- Keeps a hydraulic cylinder centred on its pivot pin in an underwater arm, one on each side of the cylinder's eye.
- Pin: stainless, 16 mm across.
- Gap to fill: 12 mm, between the eye's flat face and the aluminium plate that holds the pin.
- Eye: aluminium, bored 18 mm for a polymer bush, with 0.5 mm lead-ins. Its flat is 21 mm wide and ends at a step 12 mm from the pin's axis.
- Motion: the eye swings slowly against it.
- Load: only side knocks and the weight of hoses; the cylinder's own force goes through the pin.
- Sea water with sand, no grease, -20 °C in storage.
- 120 a year.

A slow rubbing face in sea water without grease suits acetal. It doesn't corrode, it hardly swells, and it spares the anodised faces on both sides. The shape is a plain ring, turned from rod, bored, parted off and faced to length.

It is 11.8 mm long, which leaves 0.2 mm of play on each side of the eye. That keeps the cylinder central without pinching it.

The bore is 16.2 mm and slides onto the pin by hand. The outside is 22 mm, a wall of 2.9 mm. Inside the chamfers that gives 140 mm² of face against the plate. The eye's metal starts only at 19 mm, outside its bush and lead-in, which leaves 63 mm² there. Even a side knock of 500 N presses that with only 8 MPa, which acetal carries easily. Chamfers on the outer edges keep burrs off the plates.

CAD program (build123d, mm):

```python
"""Pin spacer."""

import math
from build123d import *

LEAD = 0.5                      # lead-in chamfer
PIN_D = 16
LUG_PIN = 12
SPACER_L = 11.8
PIN_SPACER, EYE_SPACER = ([(d + 0.2, 0), (d + 6, 0, -LEAD), (d + 6, SPACER_L, -LEAD), (d + 0.2, SPACER_L)] for d in (PIN_D, LUG_PIN))


def corners(points):
    """For each point: where its corner begins, the middle of its round (or None), and where it ends."""
    for before, here, after in zip([points[-1], *points[:-1]], points, [*points[1:], points[0]]):
        p, size = Vector(here[:2]), here[2] if len(here) > 2 else 0
        a, b = (Vector(before[:2]) - p).normalized(), (Vector(after[:2]) - p).normalized()
        half = math.acos(max(-1, min(1, a.dot(b)))) / 2
        back = size / math.tan(half) if size > 0 else -size
        yield p + a * back, p + (a + b).normalized() * (size / math.sin(half) - size) if size > 0 else None, p + b * back


def outline(points):
    """The face inside the points, with their rounds and chamfers."""
    edges, turns = [], list(corners(points))
    for (start, middle, end), (following, _, _) in zip(turns, [*turns[1:], turns[0]]):
        if middle is not None:
            edges.append(Edge.make_three_point_arc(start, middle, end))
        edges += [Edge.make_line(a, b) for a, b in ((end if middle is not None else start, end), (end, following)) if (a - b).length > 1e-6]
    face = Face(Wire(edges))
    return face if face.normal_at().Z > 0 else -face


def half_section(profile):
    """What a turned piece is revolved from."""
    return Plane.XZ * outline([(p[0] / 2, *p[1:]) for p in profile])


profile = PIN_SPACER

with BuildPart() as piece:
    revolve(half_section(profile), Axis.Z)

result = piece.part
```
